A walking toy falls over if its clockwork runs too fast, so a rocking piece must hold a six-tooth star wheel to about 900 turns a minute against 0.25 N mm, with no adjustment. The star's axis is 4.3 mm from the rocker's, 4.2 mm below it and 0.7 mm forward, its teeth reach from 1.95 to 3.0 mm radius, and it lies from -0.15 to 0.95 mm measured from the motor's middle plane; the rocker's 1.3 mm bearing holes run from -2.8 to -0.4 mm and from 5.0 to 5.9 mm. On the side away from the star, a large wheel of 7.5 mm radius, centred 9.6 mm from the rocker's axis (7.2 mm above it and 6.3 mm forward), fills the space up to 2.2 mm from that plane, its 5.4 mm hub goes on to 4.4 mm, the cover begins at 5.0 mm, and the case leaves about 12 mm upward and 3.1 mm rearward from the rocker's axis. Quantity: 200,000 a year.

The star pushes the rocker to and fro, and the rocker's inertia sets the pace. There is no hairspring to adjust.

Two arms, 0.9 mm wide with rounded ends, reach down to the star. Their pallets stand 90° apart seen from its axis, one and a half tooth pitches, so one is pushed out as the other moves in. Each pallet is 3.17 mm from the star's centre in mid-swing, and its face overlaps the tooth tips by 0.28 mm.

The bob provides the inertia. It is 1.6 mm wide and reaches 11.8 mm from the pivot. It sits at 2.5 to 4.7 mm, above the large wheel, where there is room for the length. It is slim because it must pass the wheel's hub: a bob 2.6 mm wide that reaches 10.8 mm, with BOB_TURN at 14°, would meet the hub 11.7° from mid-swing, while the pallets reach the star's roots only at 13.5°, where the overlap would be 0.28 mm. The slim bob, with BOB_TURN at 12.5°, keeps 0.4 mm from the hub and from the case's rear wall in a full swing. Most of this is needed, because the play in the star's and the rocker's bearings lets the pallets go 0.1 mm deeper and the bob swing 2° further, nearly 0.4 mm at its tip. About 0.059 g at a 6.7 mm radius of gyration gives 2.6 g mm², against 3.2 g mm² for the wide bob, which quickens the star by about 10%. The pace this yields has to be tested.

Arms, bob and 1.2 mm pivots are one acetal moulding, which slides on the star with little friction and saves a pin.

The model, in CadQuery:

```python
"""Anchor."""

from math import atan2, cos, degrees, hypot, radians, sin
import cadquery as cq

STAR_TEETH = 6
CASE_HALF = 5.9
BOSS_END = -2.8
PIVOT_D = 1.2
SHANK_D = 2.0
LAYERS = ((-0.15, 0.95), (1.2, 2.2), (2.5, 3.5), (3.8, 4.7))  # star, second and first governor wheel, crank wheel
SHOULDERS = (-0.3, 4.9)
PALLET_R = 3.17
PALLET_D = 0.9
ANCHOR_OFF = 4.3
BOB_LONG, BOB_WIDE, BOB_TURN = 11.0, 1.6, 12.5  # its inertia is meant to hold the star to about 900 turns a minute; above about 1,270 the robot would rock over


def polar(r, angle, about=(0, 0)):
    return about[0] + r * cos(radians(angle)), about[1] + r * sin(radians(angle))


def staff(lead=0.2):
    """A moulded spindle with a pivot at each end."""
    low, high = BOSS_END - 0.2, CASE_HALF - 0.1
    return (
        cq.Workplane("XZ")
        .polyline([
            (0, low),
            (PIVOT_D / 2 - lead, low),
            (PIVOT_D / 2, low + lead),
            (PIVOT_D / 2, SHOULDERS[0]),
            (SHANK_D / 2, SHOULDERS[0]),
            (SHANK_D / 2, SHOULDERS[1]),
            (PIVOT_D / 2, SHOULDERS[1]),
            (PIVOT_D / 2, high - lead),
            (PIVOT_D / 2 - lead, high),
            (0, high),
        ])
        .close()
        .revolve(360, (0, 0, 0), (0, 1, 0))
    )


def make_anchor():
    """Z is measured from the motor's middle plane; +X points upward in the robot, 3.5 degrees forward of plumb.
    The bob lies along +X and swings over the large wheel. The two pallets span one and a half teeth of the star.
    They bank on its roots on both sides, before the bob can meet the wheel's hub or the case."""
    x, y = polar(PALLET_R, 0.75 * 360 / STAR_TEETH, (-ANCHOR_OFF, 0))
    arms = cq.Workplane("XY", origin=(0, 0, LAYERS[0][0]))
    for s in (-1, 1):
        knee = (x + 1.2, s * (y - 0.05))
        for a, b in (((x, s * y), knee), (knee, (0, 0))):
            dx, dy = b[0] - a[0], b[1] - a[1]
            arms = arms.union(
                cq.Workplane("XY", origin=(0, 0, LAYERS[0][0]))
                .moveTo((a[0] + b[0]) / 2, (a[1] + b[1]) / 2)
                .slot2D(hypot(dx, dy) + PALLET_D, PALLET_D, degrees(atan2(dy, dx)))
                .extrude(LAYERS[0][1] - LAYERS[0][0])
            )
    arms = arms.rotate((0, 0, 0), (0, 0, 1), -BOB_TURN)

    bob = (
        cq.Workplane("XY", origin=(0, 0, LAYERS[2][0]))
        .moveTo(0, -SHANK_D / 2 + 0.1)
        .lineTo(3, -BOB_WIDE / 2)
        .lineTo(BOB_LONG, -BOB_WIDE / 2)
        .threePointArc((BOB_LONG + BOB_WIDE / 2, 0), (BOB_LONG, BOB_WIDE / 2))
        .lineTo(3, BOB_WIDE / 2)
        .lineTo(0, SHANK_D / 2 - 0.1)
        .close()
        .extrude(LAYERS[3][1] - LAYERS[2][0])
    )
    return staff().union(arms).union(bob)


result = make_anchor()
```
